Corner upright of a battery cabinet, used at two diagonal corners, so it must take either a rear panel or door fittings. Sizes in mm from the outer corner at its foot; the "end" is front or rear.

- Stands on a foot plate, over a foot 21 in from both faces. A 40 square post, 60 high, stands inside it. Two 6.4 rivets tie it to the post, one through each face, 19.5 in and 27 up. Base rails start 42 from the corner.
- Panels on both faces: M6, 18.5 in, heights 69 to 1,797, pitch 432. Hinges and latch share the end face's line; tray locks sit 35.5 in.
- Tray rails and header: plane 50 from the side face, M6 19 from the end, seven levels.
- Same holes as the upright of the other hand, which takes the hinges and the door's earth stud: 6 mm hole in the tray rails' plane, 19 from the end, 1,560 up.
- Roof bearer and breaker plate: plane 26 from the side face, M8 67 from the end.
- Roof at 1,868.5.
- Load: 3.7 kN down with a tray drawn out; 5.6 kN up from a sling at the bearer.
- Dry room; 2,000 a year.

Four planes have to carry screws: the end face, the side face, one 50 mm in for the tray rails and one 26 mm in for bearer and breaker plate. One folded section gives them all. Two outer faces of 50 mm meet at the corner. A lip turns back 30 mm along the opening. The side face steps inward and runs on to 85 mm from the end, behind the M8 bolts.

It is 2 mm galvanised sheet, turret punched and bent. The piece has 43 round holes in four sizes, which suits punching, and it needs no later coating. M6 points take self-clinching nuts.

Up to 61 mm high, everything beyond 41 mm from the corner is cut away to clear the base rails. The remaining angle stands on the foot plate. Less its two rivet holes it has about 130 mm², so 3.7 kN gives 28 MPa. The sling pulls on the section above, with 340 mm².

CAD program (CadQuery, mm):

```python
"""Right upright."""

import cadquery as cq

BOTH = (-1, 1)
CLEAR = {4: 4.5, 5: 5.5, 6: 6.6, 8: 9, 10: 11}  # clearance holes, ISO 273 medium
CLINCH_HOLE = {4: 5.4, 5: 6.4, 6: 8.7}
WIDTH, DEPTH, HEIGHT = 700, 830, 1970
SKIN = 1.5
DOOR_DEPTH = 21
DOOR_GAP = 4
MID_Z = 1033  # middle of the screw rows, the hinges and the handle
BODY_X, BODY_Y = WIDTH / 2, (DEPTH - DOOR_DEPTH - DOOR_GAP) / 2
RETURN_PLAY = 1  # between the frame and each return of a side panel
FRAME_X, FRAME_Y, FRAME_TOP = BODY_X - SKIN, BODY_Y - SKIN - RETURN_PLAY, HEIGHT - SKIN
SCREW_INSET, RIVET_INSET = 18.5, 19.5  # from the frame's corner
SCREW_ROWS = [432 * k for k in range(-2, 3)]  # about MID_Z
SCREW_Z = [MID_Z + z for z in SCREW_ROWS]
RIVET_Z = 127
RIVET_HOLE = 6.7
BASE_Z = 100
BASE_H = 60
POST = 40
UPRIGHT, UPRIGHT_T, UPRIGHT_R, UPRIGHT_LIP, UPRIGHT_STEP, UPRIGHT_REACH = 50, 2, 3, 30, 26, 85
POST_END = UPRIGHT_T + POST  # from the frame's corner to where the base rails begin
BOLT_Y = 333
BEARER_H = 55
BEARER_BOLT_Z = [-BEARER_H / 2 + s * 12 for s in BOTH]
LIP_HOLE_INSET, HEADER_SCREW_Z = 19, (-20, -48)
SHELF_PITCH = 280
SHELF_Z = [205 + SHELF_PITCH * k for k in range(5)]  # undersides of the trays
SLIDE_RISE = 42
SLIDE_RAIL_SCREW_AT = [(sy * (FRAME_Y - LIP_HOLE_INSET), sz * 46) for sy in BOTH for sz in BOTH]
SLIDE_Z = [z + SLIDE_RISE for z in SHELF_Z]
LEAD_RAIL_Z = 1600  # one more rail, on the latch's side of the cabinet, takes the leads forward
RETAINER_RISE = 15
RETAINER_SCREW_X = 313
PLATE_Z = 1800
PLATE_BOLT_RISE = 80
BEARER_BOLTS_Z = [FRAME_TOP + z for z in BEARER_BOLT_Z]
PLATE_BOLT_Z = [PLATE_Z + s * PLATE_BOLT_RISE for s in BOTH]  # the earth lead's bolt is between them
HANDLE_L = 172
HANDLE_W = 34
HANDLE_SPAN = HANDLE_L - HANDLE_W  # from the spindle down to the key
SPINDLE_Z = MID_Z + HANDLE_SPAN / 2
KEEPER_SCREW_RISE = 40
HINGE_RISE = 740
HINGE_SCREW_RISE = 29
HINGE_Z = [MID_Z + s * HINGE_RISE for s in BOTH]
HINGE_SCREW_Z = [z + s * HINGE_SCREW_RISE for z in HINGE_Z for s in BOTH]
KEEPER_SCREW_Z = [SPINDLE_Z + s * KEEPER_SCREW_RISE for s in BOTH]
DOOR_STUD_Z = 1660


def make_left_upright():
    """The origin is the foot of the outer corner. Every upright takes a panel, hinges or the keeper."""
    t = UPRIGHT_T
    web = UPRIGHT_STEP - t
    length = FRAME_TOP - BASE_Z
    lip_levels = [level + z for level in [*SLIDE_Z, LEAD_RAIL_Z] for y, z in SLIDE_RAIL_SCREW_AT if y > 0] + [FRAME_TOP + z for z in HEADER_SCREW_Z]

    near = [(web, UPRIGHT_REACH), (web, UPRIGHT), (0, UPRIGHT), (0, 0), (UPRIGHT, 0), (UPRIGHT, UPRIGHT_LIP)]
    far = [(web + t, UPRIGHT_REACH), (web + t, UPRIGHT - t), (t, UPRIGHT - t), (t, t), (UPRIGHT - t, t), (UPRIGHT - t, UPRIGHT_LIP)]
    upright = cq.Workplane("XY").polyline(near + far[::-1]).close().extrude(length)

    # the first bend turns the other way from the rest
    inner = [near[1], *far[2:5]]
    outer = [far[1], *near[2:5]]
    for corners, radius in ((inner, UPRIGHT_R), (outer, UPRIGHT_R + t)):
        for x, y in corners:
            upright = upright.edges(cq.selectors.NearestToPointSelector((x, y, length / 2))).fillet(radius)

    # clears the base rails
    past, low = POST_END - 1, BASE_H + 1
    upright = upright.cut(
        cq.Workplane("XY", origin=(past, 0, 0)).box(UPRIGHT_REACH - past, UPRIGHT_REACH, low, centered=False)
    ).cut(
        cq.Workplane("XY", origin=(0, past, 0)).box(UPRIGHT_REACH, UPRIGHT_REACH - past, low, centered=False)
    )

    # heights on these planes are from the floor
    front = cq.Workplane("XZ", origin=(0, 0, -BASE_Z))
    side = cq.Workplane("YZ", origin=(0, 0, -BASE_Z))
    step = cq.Workplane("YZ", origin=(web, 0, -BASE_Z))
    lip = cq.Workplane("YZ", origin=(UPRIGHT, 0, -BASE_Z))

    front_screws = [(SCREW_INSET, z) for z in SCREW_Z + HINGE_SCREW_Z + KEEPER_SCREW_Z]
    retainer_screws = [(FRAME_X - RETAINER_SCREW_X, z + RETAINER_RISE) for z in SHELF_Z]
    return (
        upright.copyWorkplane(front)
        .pushPoints([(RIVET_INSET, RIVET_Z)])
        .circle(RIVET_HOLE / 2)
        .cutBlind(-t)
        .copyWorkplane(front)
        .pushPoints(front_screws + retainer_screws)
        .circle(CLINCH_HOLE[6] / 2)
        .cutBlind(-t)
        .copyWorkplane(side)
        .pushPoints([(RIVET_INSET, RIVET_Z)])
        .circle(RIVET_HOLE / 2)
        .cutBlind(t)
        .copyWorkplane(side)
        .pushPoints([(SCREW_INSET, z) for z in SCREW_Z])
        .circle(CLINCH_HOLE[6] / 2)
        .cutBlind(t)
        .copyWorkplane(step)
        .pushPoints([(FRAME_Y - BOLT_Y, z) for z in [*PLATE_BOLT_Z, PLATE_Z, *BEARER_BOLTS_Z]])
        .circle(CLEAR[8] / 2)
        .cutBlind(t)
        .copyWorkplane(lip)
        .pushPoints([(LIP_HOLE_INSET, z) for z in lip_levels])
        .circle(CLINCH_HOLE[6] / 2)
        .cutBlind(-t)
        .copyWorkplane(lip)
        .pushPoints([(LIP_HOLE_INSET, DOOR_STUD_Z)])
        .circle(6 / 2)
        .cutBlind(-t)
    )


result = make_left_upright().mirror("YZ")
```
